- Closes the pressure end of a mini bike pump's barrel, airtight, and is the end that the palm pushes.
- Datum: the barrel's end face; depths run into the barrel.
- Barrel: 22 mm outside; smooth 20.4 mm bore from 0.9 to 2.6 mm, with a lead-in from 21.2 mm; M20 x 0.75 thread from 2.9 to 7.7 mm.
- Piston, at the end of the stroke: an 18.9 mm flange at 7.7 mm, and a nose up to 13.5 mm across that sticks out 4.7 mm beyond the end face, where it has tapered to 8.6 mm. It can come 0.3 mm closer.
- Air left between cap and piston is wasted, so leave little.
- 5.5 bar, or 180 N on the cap.
- Opened with an ordinary bicycle tool, yet it must not shake loose in wet use.
- Yearly need: 100,000.

The piston's nose needs somewhere to go, so the cap is hollow. The hollow is 14 to 14.4 mm wide and ends 5.3 mm beyond the barrel's face. That leaves 0.6 mm at the nose's tip and 0.5 mm before the flange, so little air is trapped and nothing touches when the piston comes 0.3 mm closer.

I mould it in PA6-GF30 along its axis, then turn thread and seal groove so that no flash crosses them. An 18 x 1.5 O-ring sits in the groove. Between the 18 mm floor and the 20.4 mm bore it has 1.2 mm, a squeeze of 20%.

The cap tightens on its shoulder, and the nylon then swells with moisture and locks the thread. A socket for a 5 mm hex key is 2.7 mm deep and leaves 1.5 mm of floor over the hollow. The rim is 22.4 mm, just covering the barrel's edge.

The model, in OpenSCAD:

```openscad
// End cap. It is tightened on its shoulder; the nylon then swells and locks the thread.

$fn = 96;

BARREL_X = 9.5;
BARREL_THREAD = 20;
CAP_D = 22.4;
CAP_BAND = 3.8;
BUTTON_D = 10;
CAP_SPIGOT = 7.2;
CAP_HOLLOW = 14;
CAP_KEY = 5;
CAP_RING = 18;
CAP_LAND = 0.6;
CAP_GROOVE = 2;
CAP_THREAD_X = CAP_LAND + CAP_GROOVE;

eps = 0.01;

// Points between a and b on an arc of radius r that bulges to the left of the way from a to b
function arc_points(a, b, r, n = 20) =
    let (
        d = b - a,
        l = norm(d),
        c = (a + b) / 2 + [d[1], -d[0]] / l * sqrt(r * r - l * l / 4),
        start = atan2(a[1] - c[1], a[0] - c[0]),
        end = atan2(b[1] - c[1], b[0] - c[0])
    )
    [for (i = [1 : n - 1])
        let (t = start + (end - start) * i / n)
        c + r * [cos(t), sin(t)]];

// Revolves an outline of [place, radius] points about the X axis.
module revolved(outline) {
    rotate([0, 90, 0])
        rotate_extrude()
            polygon([for (p = outline) [p[1], p[0]]]);
}

// Revolves an outline of [place, diameter] points about the X axis.
module turned(outline) {
    revolved([for (p = outline) [p[0], p[1] / 2]]);
}

module cap() {
    tip = [-BARREL_X, 0];
    button = [-8.3, BUTTON_D / 2];
    dome = [-7.8, BUTTON_D / 2];
    rim = [-CAP_BAND - 0.4, CAP_D / 2 - 0.4];

    revolved(concat(
        [tip], arc_points(tip, button, 12), [button],
        [dome], arc_points(dome, rim, 13), [rim],
        [
            [-CAP_BAND, CAP_D / 2 - 0.4],
            [-CAP_BAND, CAP_D / 2],
            [0, CAP_D / 2],
            [0, 0]
        ]
    ));
}

// Hollow threaded spigot with its seal groove, and a socket for a hex key
module spigot() {
    turned([
        [-eps, 0], [-eps, BARREL_THREAD], [CAP_LAND, BARREL_THREAD], [CAP_LAND, CAP_RING], [CAP_THREAD_X, CAP_RING],
        [CAP_THREAD_X, BARREL_THREAD], [CAP_SPIGOT - 0.5, BARREL_THREAD], [CAP_SPIGOT, BARREL_THREAD - 1], [CAP_SPIGOT, 0]
    ]);
}

module hollow() {
    turned([
        [-5.3, 0], [-5.3, 9], [-3, CAP_HOLLOW], [CAP_SPIGOT, CAP_HOLLOW + 0.4],
        [CAP_SPIGOT + eps, CAP_HOLLOW + 0.4], [CAP_SPIGOT + eps, 0]
    ]);
}

module socket() {
    translate([-BARREL_X - eps, 0, 0])
        rotate([0, 90, 0])
            rotate(30)
                cylinder(h = 2.7 + eps, d = (CAP_KEY + 0.1) / cos(30), $fn = 6);
}

difference() {
    union() {
        cap();
        spigot();
    }
    hollow();
    socket();
}
```
